- The handle by which a drone's two grippers lift an inspection rig of up to 30 kg.
- Datum: the rig's middle, at the height of the gripped axis.
- Grippers: slots 18 mm wide that come down from above. One grips 93 mm to the front, the other 174 mm to the rear; the rear one covers 157 to 186 mm. Both need straight, round bar, on which the rig can swing 10 degrees.
- Sockets in the rig: upright 16 mm bores, 225 mm to front and rear, their bottoms 424 mm down. An M5 bolt crosses each one 388 mm down.
- The sockets are bare metal, and the handle must be bonded to them.
- Shocks double the load.
- Outdoors, near live lines; the pilot must see it from above.
- 100 a year.

One bent tube gives the round bar and both legs without a joint. It is 15.875 mm 6061, which slides into the 16 mm sockets and has about 2 mm of play in the grippers' slots.

Each leg carries half of 294 N. The front gripper pulls 132 mm from its leg, so the bar bends with 147 × 0.132 = 19.4 N m, or 39 N m in a shock. With a 2 mm wall that is 39 / 270 mm³ = 144 MPa. A 1 mm wall would see about 237 MPa, right at the yield of T6.

The rear gripper needs straight bar out to 186 mm. A 36 mm bend radius starts at 189 mm, so it just clears.

The tube is bent in the softer T4 state, in which it cracks less readily, and then aged to T6. The holes for the M5 bolts are drilled afterwards, so that they line up with the finished legs. It is powder-coated ivory to be seen, with the feet masked for contact.

CAD program (FreeCAD, mm):

```python
"""Bail."""

from math import cos, tan

import FreeCAD as App
import Part
from FreeCAD import Vector

Y = Vector(0, 1, 0)
SIDES = (1, -1)
CLEAR = {2: 2.4, 3: 3.4, 4: 4.5, 5: 5.5, 6: 6.6, 8: 9}
WHEEL_Z = 1128
BAIL_Z, BAIL_X, BAIL_D, BAIL_WALL, BAIL_BEND, BAIL_BOLT = 1555, 225, 15.875, 2, 36, 39


def drill(shape, points, along, d, depth):
    return shape.cut([Part.makeCylinder(d / 2, depth, p, along) for p in points])


def bent_tube(path, d, wall, radius):
    edges = []
    last = path[0]
    for before, corner, after in zip(path, path[1:], path[2:]):
        a, b = (corner - before).normalize(), (after - corner).normalize()
        half = a.getAngle(b) / 2
        back = radius * tan(half)
        start, end = corner - a * back, corner + b * back
        middle = corner + (b - a).normalize() * (radius / cos(half) - radius)
        edges.append(Part.LineSegment(last, start).toShape())
        edges.append(Part.Arc(start, middle, end).toShape())
        last = end
    edges.append(Part.LineSegment(last, path[-1]).toShape())
    line = Part.Wire(edges)

    def sweep(r):
        profile = Part.Wire([Part.makeCircle(r, path[0], path[1] - path[0])])
        return line.makePipeShell([profile], True, False)

    return sweep(d / 2).cut(sweep(d / 2 - wall))


BAIL_FOOT = 3
BAIL_PATH = [Vector(x, 0, z) for x, z in ((-BAIL_X, WHEEL_Z + BAIL_FOOT - BAIL_Z), (-BAIL_X, 0), (BAIL_X, 0), (BAIL_X, WHEEL_Z + BAIL_FOOT - BAIL_Z))]
BAIL_HOLES = [(s * BAIL_X, -BAIL_D / 2, WHEEL_Z + BAIL_BOLT - BAIL_Z) for s in SIDES]

bail = bent_tube(BAIL_PATH, BAIL_D, BAIL_WALL, BAIL_BEND)
bail = drill(bail, [Vector(*p) - Y for p in BAIL_HOLES], Y, CLEAR[5], BAIL_D + 2)

result = bail
Part.show(result)
```
